For a 50 mm bore hydraulic cylinder that lifts a dredging hood, we need the piston. Two cylinders per robot, 80 pistons a year.

The rod is 28 mm across, finished to 27.94. From its shoulder an M20 x 1.5 thread runs 24 mm toward the cylinder's base, the first 4 mm of it undercut. The piston travels between two fixed stops 118 mm apart: a flat boss 32 mm across at the base, its edge chamfered by 0.5, and the gland's end, 40 across with a 28 bore. The stroke must be 84 mm, as these stops also limit the hood.

Oil at 16 MPa on the rod's side pulls with 21.6 kN, and the piston lands on the base's boss with all of it at every full lift. Seals in stock are a 50 x 42 x 6 piston seal and a 27 x 2 O-ring for the rod. Speed is under 30 mm/s, in clean oil.

Stops 118 apart and a stroke of 84 leave 34 mm for the piston's length. Cast iron runs well against a steel barrel, so the piston guides itself at 49.92 in the 50 bore and needs no separate guide rings. The seal's groove is 6 wide, on a 42 floor.

Of the length, 26 mm is threaded M20 x 1.5. The remaining 8 mm is a skirt that slips over the 28 mm rod, centres the piston on ground steel instead of on the thread, and holds the O-ring that stops oil creeping along the thread.

The rod's end stays 2 mm inside the base-side face, so the piston lands and not the thread. Between the bore's chamfer and the boss's edge there are 388 mm² of contact: 21,600 / 388 = 56 MPa, which cast iron carries in compression.

It is turned from continuous-cast bar, which is dense enough to hold oil pressure.

A piston that works loose can let the hood drop, so it is tightened against the rod's shoulder, with medium threadlocker on the thread. A plain piston would leave a spanner only the running surface to grip. The base-side face therefore has two blind holes for a pin spanner, 5 mm across and 5 deep, opposite each other on a 40 mm circle. There they clear the boss by 1.5 mm, so they take nothing from the contact area.

CAD program (CadQuery, mm):

```python
"""Piston."""

import cadquery as cq

CYLINDER_BORE = 50
ROD_D = 28
PISTON_LENGTH = 26
PISTON_SKIRT = 8

r = (CYLINDER_BORE - 0.08) / 2
bore = 20 / 2
rod = ROD_D / 2
chamfer = 0.8

# half the section of the piston, in the xz plane
half_section = [
    # outside, with its groove
    (r - chamfer, -PISTON_LENGTH),
    (r, -PISTON_LENGTH + chamfer),
    (r, -16),
    (42 / 2, -16),
    (42 / 2, -10),
    (r, -10),
    (r, PISTON_SKIRT - chamfer),
    (r - chamfer, PISTON_SKIRT),
    # bore, with its groove
    (rod + chamfer, PISTON_SKIRT),
    (rod, PISTON_SKIRT - chamfer),
    (rod, 5.15),
    (31.2 / 2, 5.15),
    (31.2 / 2, 2.5),
    (rod, 2.5),
    (rod, 0),
    (bore + chamfer, 0),
    (bore, -chamfer),
    (bore, -PISTON_LENGTH + chamfer),
    (bore + chamfer, -PISTON_LENGTH),
]
piston = cq.Workplane("XZ").polyline(half_section).close().revolve(360, (0, 0, 0), (0, 1, 0))

# for a pin spanner, outside the boss that the piston lands on
d, depth = 5, 5
tip = depth + 0.6 * (d / 2 - 0.1)
drill = (
    cq.Workplane("XZ")
    .polyline([(0, -1), (d / 2, -1), (d / 2, depth), (0.1, tip), (0, tip)])
    .close()
    .revolve(360, (0, 0, 0), (0, 1, 0))
)
for s in (1, -1):
    piston = piston.cut(drill.translate((s * 20, 0, -PISTON_LENGTH)))

result = piston
```
